- Closes the electronics end of a robot arm's large joint. People may bump it; technicians remove it for service.
- Datum: the joint's centre, heights along its axis.
- The housing is a Ø118 barrel, cut off at 15.5° to square; the cut crosses the axis at 45.8. A foam gasket on this rim needs a steady 2 mm gap.
- Four M3 threads on Ø99, at 45° to the slope and every 90°, in metal seats at height 62.5.
- Inside is a Ø88 circuit board with connectors up to height 77.1.
- The gasket's edge must be shielded from splashes (IP54), and the top needs a place for a name label of about 20 × 70.
- 900 a year.

At 900 a year a mould pays, and ABS takes knocks and comes out coloured. The wall is 2.5 mm with 2.5° of draft. The top stands at 82, so its inside clears the connectors by 2.4 mm.

Four bosses reach down to the metal seats at 62.5. They stop the cap there, so the screws can't crush the gasket and its gap stays 2 mm. The bosses pass outside the board, and ribs 1.4 to 1.9 mm thick tie them to the wall.

A bead runs round the slanted rim. Its skirt hangs 0.9 mm below the housing's edge, 0.7 mm clear of the barrel, and so keeps splashes off the foam. Screw heads sit in Ø8 pockets 1 mm deep. The label has a 24 × 76 panel, 0.4 mm deep. Rows of shallow grooves shape the top; the outer edge is rounded to 6 mm all the way, for people's hands. The top is flat as far as this round: two facets, sloping 10° from 40 mm off the axis, would give it more shape, but each would cut into the round and leave a bare corner, about 131° at the facet's middle.

The part in FreeCAD (millimetres):

```python
"""Large cap."""

import math

import FreeCAD as App
import Part
from FreeCAD import Vector

CLEAR = {3: 3.4}
# outside
barrel, top, rim, slant = 118, 82, 45.8, 15.5
cap_wall, cap_edge, cap_draft, bead = 2.5, 6, 2.5, 2.5
cap_circle, cap_screws, cap_pocket = 99, (45, 135, 225, 315), 1
# gear unit, size 25
gear_face, gear_length = -59, 46
# motor shaft, bearings and seals
front = (35, 47, 7)
front_lip = 1
# motor, carrier and brake
stack, end_turn, overhang = 24, 4, 3
rear_wall = 10
brake_height = 14

GASKET_GAP = 2
SKIRT, SKIRT_PLAY = 2.9, 0.7  # a cap's bead reaches down over its gasket, clear of the cast and painted barrel
CAP_POCKET = 8
PANEL = (24, 76, 0.4)  # name panel of the large cap
GROOVES_COUNT, GROOVES_STEP, GROOVES_WIDTH, GROOVES_DEPTH, GROOVES_START = 10, 5.5, 2.5, 0.7, 45
CAVITY_HEIGHT, FLOOR = 6.5, 5  # of the encoder bracket
GEAR_RECESS = 2.5
SHAFT_SEAL_WIDTH = 4

# heights along a joint's axis, from the output to the cap
gear_back = gear_face + gear_length
shaft_z = gear_back - GEAR_RECESS
seal_z = shaft_z + 0.5
front_z = seal_z + SHAFT_SEAL_WIDTH + front_lip
front_top = front_z + front[2]
flange_top = front_top - overhang
stack_z = flange_top + 0.5 + end_turn
wall_z = stack_z + stack + end_turn + 0.5
brake_z = wall_z + rear_wall
bracket_z = brake_z + brake_height
floor_z = bracket_z + CAVITY_HEIGHT
floor_top = floor_z + FLOOR


def polar(radius, angle):
    return radius * math.cos(math.radians(angle)), radius * math.sin(math.radians(angle))


def circle_of(diameter, angles, z=0):
    return [Vector(*polar(diameter / 2, angle), z) for angle in angles]


def rim_plane(lift=0):
    return App.Placement(Vector(0, 0, rim + lift), App.Rotation(Vector(0, 1, 0), -slant))


def rim_ellipse(radius, lift):
    """What a cylinder of that radius shows in the slanted rim."""
    ellipse = Part.Ellipse(Vector(0, 0, 0), radius / polar(1, slant)[0], radius)
    section = Part.Wire([ellipse.toShape()])
    section.Placement = rim_plane(lift)
    return section


def cap_body(inset):
    """The cap's drafted drum with its round edge, set in by inset."""
    taper = math.tan(math.radians(cap_draft))
    height, edge = top - inset, max(cap_edge - inset, 0.8)
    radius = barrel / 2 - inset
    body = Part.makeCone(radius + taper * (rim - 10), radius - taper * (height - rim + 10), height)
    # the round edge stays whole for people's hands
    return body.makeFillet(edge, [e for e in body.Edges if e.BoundBox.ZMin > height - 0.1])


def cap_skin():
    """The cap as a solid, down to the lower edge of its bead."""
    radius, seat = barrel / 2, GASKET_GAP
    rows = [(bead, -SKIRT), (0.97 * bead, -1.2), (0.82 * bead, 0.4), (0.3 * bead, 1.8), (-0.9 * bead, 2.6)]
    above = Part.makeBox(200, 200, 100, Vector(-100, -100, 0))
    above.Placement = rim_plane(seat - 1).multiply(above.Placement)
    skin = cap_body(0).common(above)
    skirt = Part.makeLoft([rim_ellipse(radius + out, seat + lift) for out, lift in rows], True, False, False, 8)
    return skin.fuse(skirt).removeSplitter()


def groove(x, y, z):
    half = GROOVES_WIDTH / 2
    reach = 16 / 2 - half
    a, b = Vector(x + half, y + reach, z), Vector(x - half, y + reach, z)
    c, d = Vector(x - half, y - reach, z), Vector(x + half, y - reach, z)
    outline = Part.Wire([
        Part.Arc(a, Vector(x, y + reach + half, z), b).toShape(),
        Part.LineSegment(b, c).toShape(),
        Part.Arc(c, Vector(x, y - reach - half, z), d).toShape(),
        Part.LineSegment(d, a).toShape(),
    ])
    return Part.Face(outline).extrude(Vector(0, 0, 2))


def cap_recesses():
    """Screw pockets, and the large cap's name panel and grooves."""
    wide, deep = CAP_POCKET, cap_pocket
    recesses = [Part.makeCone(wide / 2 - 0.2, wide / 2, deep + 1, place)
                for place in circle_of(cap_circle, cap_screws, top - deep)]
    panel = Part.makeBox(PANEL[0], PANEL[1], 2, Vector(-PANEL[0] / 2, -PANEL[1] / 2, top - PANEL[2]))
    recesses.append(panel.makeFillet(4, [e for e in panel.Edges if e.BoundBox.ZLength > 1]))
    for k in range(GROOVES_COUNT):
        x = (k - (GROOVES_COUNT - 1) / 2) * GROOVES_STEP
        y = math.sqrt(GROOVES_START ** 2 - x * x) + 7
        recesses += [groove(x, y, top - GROOVES_DEPTH), groove(x, -y, top - GROOVES_DEPTH)]
    return recesses


def cap_hollow():
    """All that the cap leaves open from below: its room between the screw bosses, the screw holes and the step for the gasket."""
    radius, under = cap_circle / 2, top - cap_pocket - cap_wall
    solid = []
    for place in circle_of(cap_circle, cap_screws, floor_top):
        solid.append(Part.makeCone(6.4 / 2, 7 / 2, under - floor_top, place))
    for place in circle_of(cap_circle, cap_screws, under):
        solid.append(Part.makeCone((CAP_POCKET + 3) / 2, (CAP_POCKET + 3.3) / 2, top - under, place))
    for angle in cap_screws:  # ribs tie the bosses to the wall
        rib_z, half = floor_top + 4, 0.7
        x = radius + 2
        corners = [Vector(x, -half, rib_z), Vector(x, half, rib_z),
                   Vector(x, half + 0.25, top), Vector(x, -half - 0.25, top)]
        rib = Part.Face(Part.makePolygon(corners + corners[:1])).extrude(Vector(10, 0, 0))
        solid.append(rib.rotated(Vector(0, 0, 0), Vector(0, 0, 1), angle))
    hollow = cap_body(cap_wall).cut(solid)

    holes = [Part.makeCone(CLEAR[3] / 2 + 0.2, CLEAR[3] / 2, top - cap_pocket - floor_top, place)
             for place in circle_of(cap_circle, cap_screws, floor_top)]
    step = Part.Face(rim_ellipse(barrel / 2 + SKIRT_PLAY, GASKET_GAP)).extrude(Vector(0, 0, -SKIRT - 1))
    return hollow.fuse(holes + [step]).removeSplitter()


piece = cap_skin().cut(cap_hollow())
piece = piece.cut(cap_recesses())

result = piece.removeSplitter()
Part.show(result)
```
